Two parallel shafts in a robot's wrist, 140 mm apart, must turn at equal speed in opposite directions, each through one of these gears. Heights run from the collar on the 25 mm shaft that the gear rests on. The shaft ends at 21.5 mm, has an M8 thread in its end and carries an 8 x 7 x 18 mm key centred at 10.75 mm. Up to 10 mm the gear stands in a 52 mm bearing bore; above that it has a room 150 mm across, closed by a cover at 35 mm. Peak torque is about 50 N m and top speed 1,500 rpm, in grease. With two in each robot, 1,200 are needed a year.

Equal speeds and 140 mm between centres give two identical gears: 70 teeth of module 2, 144 mm over the tips in the 150 mm room. One gear for both shafts also doubles the batch.

The tooth force is 50 / 0.07 = 714 N. On an 18 mm face that is about 46 MPa at the root, so case-hardened 16MnCr5 with hobbed, unground teeth is ample.

A 42 mm hub, 14 mm long, fits inside the bearing bore and lifts the teeth 4 mm clear of the room's floor. The bore is ground 0.02 mm tight on the shaft.

An M8 screw and a 34 mm end washer clamp the gear to the collar. The washer sits on a floor at 22 mm, 0.5 mm above the shaft's end, so it presses on the gear and not on the shaft. The 36 mm recess round it is 10 mm deep and keeps the screw's head under the cover.

The model, in CadQuery:

```python
"""Transfer gear. The shaft's collar, from which the brief counts heights, lies at z = 105."""

import math
import cadquery as cq

K5 = 0.01  # a shaft over its bearing's bore
BACKLASH = 0.12


def polar(radius, angle):
    return radius * math.cos(math.radians(angle)), radius * math.sin(math.radians(angle))


def flank(module, count, steps=5):
    """Radius and half the tooth's angle, from the root or the base circle up to the tip."""
    pitch, pressure = module * count / 2, math.radians(20)
    base = pitch * math.cos(pressure)
    start, points = max(base, pitch - 1.25 * module), []
    for k in range(steps):
        r = start + (pitch + module + 0.1 - start) * k / (steps - 1)
        roll = math.acos(base / r)
        half = (math.pi * module / 2 - BACKLASH) / (2 * pitch) + math.tan(pressure) - pressure - math.tan(roll) + roll
        points.append((r, math.degrees(half)))
    return points


MODULE, COUNT = 2, 70
TIP = MODULE * (COUNT + 2)
HUB = 42
BORE = 25
END_RECESS = 36
KEY_WIDTH, KEY_IN_HUB = 8, 3.3
COLLAR_Z = 105
TEETH_Z0, TEETH_Z1 = 119, 137
TRANSFER_RECESS = 127  # the floor under a transfer gear's washer
EDGE = 0.5

hub, tip, recess = HUB / 2, TIP / 2, END_RECESS / 2
bore = (BORE - K5) / 2  # A keyed hub is 0.02 tight on its shaft.

# A turned profile of (radius, height); outer corners are chamfered.
profile = [
    (bore + EDGE, COLLAR_Z),
    (hub - EDGE, COLLAR_Z),
    (hub, COLLAR_Z + EDGE),
    (hub, TEETH_Z0),
    (tip - EDGE, TEETH_Z0),
    (tip, TEETH_Z0 + EDGE),
    (tip, TEETH_Z1 - EDGE),
    (tip - EDGE, TEETH_Z1),
    (recess + EDGE, TEETH_Z1),
    (recess, TEETH_Z1 - EDGE),
    (recess, TRANSFER_RECESS),
    (bore + EDGE, TRANSFER_RECESS),
    (bore, TRANSFER_RECESS - EDGE),
    (bore, COLLAR_Z + EDGE),
]
blank = cq.Workplane("XZ").polyline(profile).close().revolve(360, (0, 0, 0), (0, 1, 0))

# Involute teeth of 20 degrees between two heights; one tooth stands on +x.
step = 360 / COUNT
right = [polar(r, a) for r, a in flank(MODULE, COUNT)]
left = [polar(r, step - a) for r, a in flank(MODULE, COUNT)]
gap = (
    cq.Workplane("XY", origin=(0, 0, TEETH_Z0))
    .moveTo(*right[0])
    .spline(right[1:], includeCurrent=True)
    .lineTo(*polar(tip + 1, step / 2))
    .lineTo(*left[-1])
    .spline(left[-2::-1], includeCurrent=True)
    .close()
    .extrude(TEETH_Z1 - TEETH_Z0)
)
gaps = cq.Compound.makeCompound(
    [gap.rotate((0, 0, 0), (0, 0, 1), k * step).val() for k in range(COUNT)]
)

# DIN 6885 A parallel key; it lies on the +x side of its shaft.
keyway = cq.Workplane("XY", origin=(0, 0, COLLAR_Z)).box(
    BORE / 2 + KEY_IN_HUB, KEY_WIDTH, TEETH_Z1 - COLLAR_Z, centered=(False, True, False)
)

result = blank.cut(gaps).cut(keyway)
```
